Two upright plates carry the measuring target of a lamp test station. They are tied together at the bottom by a foot and at the top by a head. A third tie is wanted between them, so that the target does not sway when somebody leans on it.

- Clear width between the uprights: 76 mm. Each is 15 mm thick.
- Heights are measured from the top of the foot. Screw holes of 6.6 mm pass through each upright at 27 and 188 mm, 15 mm behind its front edge.
- The head begins at 228 mm.
- Load: 200 N by hand along the target, 274 mm above the foot.
- The screws are put in from outside.
- 50 a year, indoors.

Pushed sideways, each upright bends as a 15 mm leaf, and the two would sway by about 0.1 mm even with perfect joints. A flat plate across the gap works in shear and holds the lower part of the post square.

I make it 76 mm wide, 215 high and 12 thick, milled from 6061-T6. It starts on the foot and ends 13 mm below the head. Its two long edges set the distance between the uprights, so they are milled parallel.

The screws go into those edges, two M6 threads a side, 14 mm deep. In 12 mm of thickness an M6 thread leaves 3 mm on each side, which is why I don't go thinner. The tipping moment of 200 × 0.274 = 55 N m over 76 mm gives about 720 N along each edge, or 360 N a screw.

CAD program (FreeCAD, mm):

```python
"""Post web, drawn where it stands in the station.
z counts from the underside of the 15 mm foot, so the foot's top is z = 15 and every z is 15 more than the brief's height.
The uprights' front edges lie at x = -338, with x running to the rear, and y = 0 is midway between the uprights."""

import math
import FreeCAD as App
import Part
from FreeCAD import Vector

PITCH = {2.5: 0.45, 3: 0.5, 4: 0.7, 5: 0.8, 6: 1, 8: 1.25, 10: 1.5, 12: 1.75, 20: 1.5}
TAP_DRILL = {2.5: 2.05, 3: 2.5, 4: 3.3, 5: 4.2, 6: 5, 8: 6.8, 10: 8.5, 12: 10.2, 20: 18.5}
POST_THICK = 15
POST_HALF = 53
WEB_AT, WEB_THICK, WEB_SCREWS, WEB_TOP = -323, 12, (42, 203), 230


def drilled(d, top, floor):
    """The drill that goes before a tap: its diameter and the level where its full diameter ends."""
    down = math.copysign(1, floor - top)
    return TAP_DRILL[d], floor + down * 2 * PITCH[d]


def removed(spot, d, top, floor):
    """The solid that a tapped hole along y takes away."""
    x, z = spot
    drill, end = drilled(d, top, floor)
    down = Vector(0, math.copysign(1, floor - top), 0)
    thread = Part.makeCylinder(d / 2, abs(top - floor), Vector(x, top, z), down)
    core = Part.makeCylinder(drill / 2, abs(floor - end), Vector(x, floor, z), down)
    tip = Part.makeCone(drill / 2, 0, drill / 2 * math.tan(math.radians(20)), Vector(x, end, z), down)
    return thread.multiFuse([core, tip]).removeSplitter()


POST_INSIDE = POST_HALF - POST_THICK
WEB_SPOTS = [(WEB_AT, z) for z in WEB_SCREWS]
WEB_CUTS = [removed(spot, 6, side * POST_INSIDE, side * (POST_INSIDE - 14)) for side in (1, -1) for spot in WEB_SPOTS]
stock = Part.makeBox(WEB_THICK, 2 * POST_INSIDE, WEB_TOP - POST_THICK, Vector(WEB_AT - WEB_THICK / 2, -POST_INSIDE, POST_THICK))

piece = stock
for cut in WEB_CUTS:
    piece = piece.cut(cut)

result = piece
Part.show(result)
```
